Background: a driverless truck drives up to a dock, whose two sprung pads press on two contacts in its front. This is one contact; the fleet needs 600 a year.

- Each pad is 20 mm across and may land up to 15 mm off centre in any direction.
- The next contact's centre is 66 mm away. A pad must never bridge the two.
- Current: 25 A at 48 V.
- The contact lies in a plastic block and is held from the front with M5 screws.
- The cable's terminal is behind it, 17 mm above its centre: a copper sleeve 12 mm across, clamped by its own M5 screw.
- Pads slide slightly as they land, so nothing may catch them.
- Indoor air, many dockings a day.

The pad's edge can reach 10 + 15 = 25 mm from the centre, so the contact needs a face of at least 50 mm. I make it 56 mm square, which leaves 10 mm to its neighbour.

Copper carries the current and the heat, and nickel plating keeps the face from tarnishing. The blank is cut by laser from 4 mm sheet, then countersunk; it needs no other shaping.

Three M5 countersinks take the screw heads flush, so a landing pad slides over them. They are 2.85 mm deep, which leaves a cylindrical hole beneath. Two fixing screws sit at opposite corners, 18 mm out each way. The third, 17 mm above centre, clamps the sleeve straight against the copper, so the current does not depend on the plastic. That joint has about 89 mm² of contact, or 0.28 A/mm².

The corners have a 6 mm radius.

The model, in CadQuery:

```python
"""Charging contact. It lies on its back: z points out of its front, and y is up on the truck."""

import cadquery as cq

CONTACT = (56, 56, 4)
CONTACT_SCREWS = [(-18, 18), (18, -18)]
TERMINAL_RISE = 17
CLEAR = {3: 3.4, 4: 4.5, 5: 5.5, 6: 6.6, 8: 9, 12: 13}


def countersink(places, d):
    """A clearance hole for an ISO 10642 screw."""
    return places.cskHole(CLEAR[d], 2 * 1.12 * d, 90)


contact = (
    cq.Workplane("XY")
    .box(*CONTACT, centered=(True, True, False))
    .edges("|Z")
    .fillet(6)
)
contact = countersink(
    contact.faces(">Z").workplane().pushPoints([*CONTACT_SCREWS, (0, TERMINAL_RISE)]), 5
)

result = contact
```
